- Carries a NEMA 23 stepper on the end of a slide's bearing housing, in line with the drive screw. Datum: screw axis, and the joint face on the housing.
- Housing: centring recess 34 mm across and 2.5 mm deep; four M4 threads on a rectangle 36 mm wide and 32 mm high.
- Motor: pilot 38.1 mm across, holes on a 47.14 mm square, shaft 21 mm long. Its flange lies flat over the whole plate.
- The screw's end lies 15 mm inside the joint face. Leave 2 to 5 mm between it and the motor shaft.
- A coupling 26 mm across must pass through.
- Loads: 1.2 N m of motor torque and a 1 kg motor.
- Room: 31 mm from the axis downward, to clear the machine.
- Indoors, 3,000 a year.

The plate has to centre two things on one axis and fill the distance between them. It is light, loaded little and full of round features, so I mill it from 6061 flat bar and anodise it.

Thickness follows from the shafts: with 9 mm, the motor shaft reaches 12 mm into the housing and stops 3 mm short of the screw. The outline is 57 mm square, about the size of the motor's flange, and reaches 28.5 mm below the axis.

A spigot 33.94 mm across and 2 mm long centres it in the housing with 0.06 mm play. On the other side a 38.15 mm recess, 2.5 mm deep, takes the motor's pilot. The 30 mm bore clears the coupling by 2 mm all round.

The motor covers the plate's own screws, so their heads sit in counterbores 4.5 mm deep, which leaves 4.5 mm under each head. The motor's four holes are tapped M4 through the full thickness.

The model, in build123d:

```python
"""Motor plate. Z runs from the housing toward the motor."""

import functools
from build123d import *

EDGE = 0.5  # edge breaks and lead-ins
CLEAR = {2.5: 2.9, 3: 3.4, 4: 4.5, 5: 5.5}


def both_sides(*places):
    return [(side * y, z) for y, z in places for side in (1, -1)]


def corners(a, b, middle=0):
    return both_sides((a / 2, middle - b / 2), (a / 2, middle + b / 2))


COUPLING_BORE = 30  # passes a 26 mm coupling
PLATE_SPIGOT_D, PLATE_SPIGOT_L, PLATE_SPIGOT_PLAY = 34, 2, 0.06
PLATE_SCREWS = corners(36, 32)  # about the axis
PLATE_W, PLATE_T, PLATE_R = 57, 9, 4
NEMA_SQUARE, NEMA_PILOT, NEMA_DEPTH = 47.14, 38.15, 2.5  # NEMA 23, for its 38.1 pilot
PLATE_CBORE, PLATE_CBORE_DEPTH = 8, 4.5
DOWN = (Align.CENTER, Align.CENTER, Align.MAX)


@functools.cache
def lead_in(d, size=EDGE):
    """The chamfer at the mouth of a bore that runs down from z = 0."""
    with BuildPart() as cone:
        Cone(d / 2, d / 2 + size, size, align=DOWN)
    return cone.part


with BuildPart() as plate:
    with BuildSketch():
        RectangleRounded(PLATE_W, PLATE_W, PLATE_R)
    extrude(amount=PLATE_T)
    chamfer(plate.edges().filter_by(Plane.XY), EDGE)
    Cylinder((PLATE_SPIGOT_D - PLATE_SPIGOT_PLAY) / 2, PLATE_SPIGOT_L, align=DOWN)
    chamfer(plate.edges().sort_by(Axis.Z)[0], EDGE)
    with Locations((0, 0, PLATE_T)):
        CounterBoreHole(COUPLING_BORE / 2, NEMA_PILOT / 2, NEMA_DEPTH)
        add(lead_in(NEMA_PILOT), mode=Mode.SUBTRACT)
        with GridLocations(NEMA_SQUARE, NEMA_SQUARE, 2, 2):
            Hole(4 / 2)
        with Locations(*PLATE_SCREWS):
            CounterBoreHole(CLEAR[4] / 2, PLATE_CBORE / 2, PLATE_CBORE_DEPTH)

result = plate.part
```
